- Closes the service opening of a robot's shoulder. Technicians remove it to reach plugs and motors.
- Datum: the seat plane of the opening, and its centre.
- Housing rim: Ø212 outside, 5 mm wall, with eight M4 threads on a 196 mm circle, every 45°. Each thread is 8.5 deep, in a boss of Ø12.
- Under the cover, cable loops rise 45 mm above the seat at the centre and 35 mm at a radius of 65 mm.
- A flat rubber gasket, 1 mm thick, lies between cover and rim. It must be squeezed by a fifth, whoever tightens the screws.
- People work alongside: no sharp edges, no heads standing out.
- Coolant, dust, IP67; knocks from workpieces.
- 1,000 a year, at modest tooling cost.

A shallow dome covers the cable loops, and has no corners that could hurt anyone. It is 61 mm high with a 4 mm wall, which leaves 57 mm inside at the centre and about 38 mm at a radius of 65 mm.

The shape draws straight out of a two-part steel mould, so I choose gravity die casting in A356. The seat is then faced and the holes drilled.

The gasket lies in a recess 0.8 mm deep. Round it runs a lip 1.2 mm wide that stands metal to metal on the housing. More torque on the screws can't crush the rubber further.

The eight screws sit in four scallops, two in each, on seats 5 mm above the rim. An M4 × 12 then reaches 7 mm into its thread. The heads lie inside the round outline, and the scallop walls lean by 5°, which is also the draft they need in the mould.

Left plain, the outer edges of the scallops, where they cut through the dome, would be sharp, with no radius at all. So they are rounded to R2 all round. The mould has the same radius, and still draws straight.

CAD program (CadQuery, mm):

```python
"""Shoulder cover."""

import math
import cadquery as cq

COVER_WALL = 4
GASKET_GAP = 0.8
STOP_LIP = 1.2
CLEAR = {2.5: 2.9, 3: 3.4, 4: 4.5, 5: 5.5, 6: 6.6, 8: 9, 12: 14}
SINK = {3: 6.5, 4: 8, 5: 10, 6: 11, 8: 14, 12: 26}
RIM_T = 6
COVER_SEAT = 5
SCALLOP_R = 6
SCALLOP_DRAFT = 5
SCALLOP_EDGE = 2  # radius where a scallop cuts through the dome
LID_R, LID_HIGH, LID_BOLTS = 106, 61, 98
LID_PAIRS = [(0, 45), (90, 135), (180, 225), (270, 315)]


def polar(r, degrees):
    return r * math.cos(math.radians(degrees)), r * math.sin(math.radians(degrees))


def lid_spots():
    return [polar(LID_BOLTS, a) for pair in LID_PAIRS for a in pair]


def scallop(pair, grow):
    """The cut that bares the rim for a pair of screws."""
    a, b = pair
    flare, out = math.degrees(9 / LID_R), LID_R + 14
    outlines = []
    for z in (RIM_T - 3 * grow, LID_HIGH + 5):
        outline = (
            cq.Workplane("XY", origin=(0, 0, z))
            .moveTo(*polar(LID_BOLTS, b))
            .threePointArc(polar(LID_BOLTS, (a + b) / 2), polar(LID_BOLTS, a))
            .lineTo(*polar(out, a - flare))
            .lineTo(*polar(1.3 * out, (a + b) / 2))
            .lineTo(*polar(out, b + flare))
            .close()
            .offset2D(SCALLOP_R + grow + (z - RIM_T) * math.tan(math.radians(SCALLOP_DRAFT)), "arc")
        )
        outlines.append(outline.val())
    cut = cq.Workplane(obj=cq.Solid.makeLoft(outlines, True))
    if not grow:
        cut = cut.faces("<Z").edges().fillet(1.5)
    return cut


def dome(wall, foot):
    """A cover's outside, or with a wall its inside, down to z = foot."""
    r, high, knee = LID_R - 1.5 * wall, LID_HIGH - wall, RIM_T - 1.5
    part = (
        cq.Workplane("XZ")
        .moveTo(0, high)
        .lineTo(0, foot)
        .lineTo(r + (knee - foot) / 25 - 0.15, foot)
        .lineTo(r - 0.15, knee)
        .radiusArc((0, high), -(r * r + (high - knee) ** 2) / (2 * (high - knee)))
        .close()
        .revolve(360, (0, 0), (0, 1))
        .rotate((0, 0, 0), (0, 0, 1), (LID_PAIRS[0][1] + LID_PAIRS[1][0]) / 2)
    )
    for pair in LID_PAIRS:
        part = part.cut(scallop(pair, wall))
    return part


part = dome(0, 0)

# The holes in the dome's face are the outer edges of the scallops
edges = [edge for hole in part.faces(">Z").val().innerWires() for edge in hole.Edges()]
part = part.newObject(edges).fillet(SCALLOP_EDGE)

stop = cq.Workplane("XY", origin=(0, 0, GASKET_GAP)).circle(LID_R - STOP_LIP).extrude(-150)
part = part.cut(dome(COVER_WALL, -3)).cut(stop)

seats = (
    cq.Workplane("XY", origin=(0, 0, COVER_SEAT))
    .pushPoints(lid_spots())
    .circle((SINK[4] + 1) / 2)
    .extrude(2)
)
holes = (
    cq.Workplane("XY", origin=(0, 0, GASKET_GAP))
    .pushPoints(lid_spots())
    .circle(CLEAR[4] / 2)
    .extrude(RIM_T)
)

result = part.cut(seats).cut(holes)
```
